Design the body of a 5:1 planetary reducer, which is also its fixed internal gear. From its output end, two flanges enter with 37.47 mm spigots 5.8 mm long, their shoulders 26 mm apart and each with four radial M3 threads 3.5 mm from its shoulder; three planets of 27 teeth, module 0.5 and 20°, run on an 11.25 mm radius from 11.55 to 19.55 mm, a 34 mm carrier turns at 6.3 to 11.1 mm, and a loose washer 37.3 mm across and 0.5 mm thick lies against the far spigot. Each planet pushes with up to 207 N at the mesh, nothing may stand outside a 42.3 mm square, output backlash must stay under 30 arcmin, and 10,000 a year are wanted.

The planets' pitch circles reach a radius of 18 mm, which makes 72 teeth with a root circle of 37.25 mm. Inside a 42 mm body that leaves 2.4 mm of wall, too little for a separate ring, so the teeth are cut into the tube itself.

I turn it from 42CrMo4 tube already toughened to 30 HRC and do not quench it afterwards, so it stays round. Both end seats are 37.5 mm, just larger than the root circle, and a broach can cut all the teeth straight through without touching them. The tooth tips stop at 35.2 mm, clear of the planets' root fillets and the 34 mm carrier.

Each seat is 6.4 mm deep. At the far end this leaves 0.6 mm beyond the spigot, so the washer keeps 0.1 mm of play. The tooth spaces are cut 0.02 mm wider than standard for backlash, and countersinks take the screw heads almost flush.

CAD program (build123d, mm):

```python
"""Ring housing. Origin at the output end; both ends are alike."""

from math import acos, cos, pi, radians, sin, tan
from build123d import *

BODY_D = 42.0
HOUSING_L = 26.0
SEAT_D = 37.5  # H7, just outside the ring's root circle
SEAT_L = 6.4
LEAD = 0.4  # lead-in chamfer of seats and spigots
HOUSING_EDGE = 0.1
SCREW_COUNT = 4
SCREW_INSET = 3.5  # from each end of the ring housing
SCREW_HOLE_D = 3.2
SCREW_SINK_D = 6.2
MODULE = 0.5
PRESSURE_ANGLE = 20.0
SUN_TEETH = 18
PLANET_TEETH = 27
RING_TEETH = SUN_TEETH + 2 * PLANET_TEETH
DEDENDUM = 1.25 * MODULE
THINNING = 0.02  # off each tooth, half of a mesh's backlash
TOOTH_EDGE = 0.2
ROOT_ROUND = 0.2  # height of the rounded root, half of it in an internal gear
OVERRUN = 0.05  # of a tooth form past its blank
RING_BORE = MODULE * (RING_TEETH - 1.6)  # short tips clear the planets' root fillets


def polar(r, angle):
    return r * cos(angle), r * sin(angle)


def rim(part, d, z):
    """The circular edge of diameter d about Z, at height z."""
    return [e for e in part.edges().filter_by(GeomType.CIRCLE)
            if abs(2 * e.radius - d) < 1e-3 and (e.arc_center - Vector(0, 0, z)).length < 1e-3]


def tooth_form(teeth, thinning, internal=False):
    """One pitch of an involute outline, as (radius, angle): a flank from foot to top, the crest and the root.
    An internal gear's space has the form of a tooth. Both forms run a little past the blank."""
    pitch_r = MODULE * teeth / 2
    base_r = pitch_r * cos(radians(PRESSURE_ANGLE))
    width = pi * MODULE / 2 + (thinning if internal else -thinning)
    if internal:
        foot, crest = pitch_r - MODULE, pitch_r + DEDENDUM
        root, top = foot - OVERRUN, crest - ROOT_ROUND / 2
    else:
        root, top = pitch_r - DEDENDUM, pitch_r + MODULE + OVERRUN
        foot, crest = root + ROOT_ROUND, top + OVERRUN

    def involute(r):
        pressure = acos(min(base_r / r, 1))
        return tan(pressure) - pressure

    radii = [foot + (top - foot) * i / 5 for i in range(6)]
    flank = [(r, width / (2 * pitch_r) + involute(pitch_r) - involute(r)) for r in radii]
    return flank, (crest, 0), (root, pi / teeth)


def gear_outline(teeth, thinning, internal=False):
    """The toothed outline, with a tooth (or an internal gear's space) on +X."""
    flank, (crest, _), (root, half_pitch) = tooth_form(teeth, thinning, internal)
    with BuildSketch() as outline:
        with BuildLine():
            for k in range(teeth):
                mid = 2 * half_pitch * k
                rising = [polar(r, mid - a) for r, a in flank]
                falling = [polar(r, mid + a) for r, a in reversed(flank)]
                next_foot = polar(flank[0][0], mid + 2 * half_pitch - flank[0][1])
                Spline(*rising)
                ThreePointArc(rising[-1], polar(crest, mid), falling[0])
                Spline(*falling)
                ThreePointArc(falling[-1], polar(root, mid + half_pitch), next_foot)
        make_face()
    return outline.sketch


def radial(r, z, angles):
    """Places at radius r and height z whose Z points away from the axis."""
    return [Rot(0, 0, a) * Pos(r, 0, z) * Rot(0, 90, 0) for a in angles]


SCREW_ANGLES = [360 * k / SCREW_COUNT for k in range(SCREW_COUNT)]

teeth = gear_outline(RING_TEETH, THINNING, internal=True)
with BuildPart() as housing:
    with BuildSketch(Plane.XZ):
        Polygon((SEAT_D / 2, 0), (BODY_D / 2, 0), (BODY_D / 2, HOUSING_L), (SEAT_D / 2, HOUSING_L),
                (SEAT_D / 2, HOUSING_L - SEAT_L), (RING_BORE / 2, HOUSING_L - SEAT_L),
                (RING_BORE / 2, SEAT_L), (SEAT_D / 2, SEAT_L), align=None)
    revolve(axis=Axis.Z)
    for end, shoulder in ((0, SEAT_L), (HOUSING_L, HOUSING_L - SEAT_L)):
        chamfer(rim(housing, SEAT_D, end), LEAD)
        chamfer(rim(housing, BODY_D, end), HOUSING_EDGE)
        chamfer(rim(housing, RING_BORE, shoulder), TOOTH_EDGE)
    for row in (SCREW_INSET, HOUSING_L - SCREW_INSET):
        with Locations(*radial(BODY_D / 2, row, SCREW_ANGLES)):
            CounterSinkHole(SCREW_HOLE_D / 2, SCREW_SINK_D / 2, depth=BODY_D - SEAT_D, counter_sink_angle=90)
    extrude(teeth, amount=HOUSING_L, mode=Mode.SUBTRACT)

result = housing.part
```
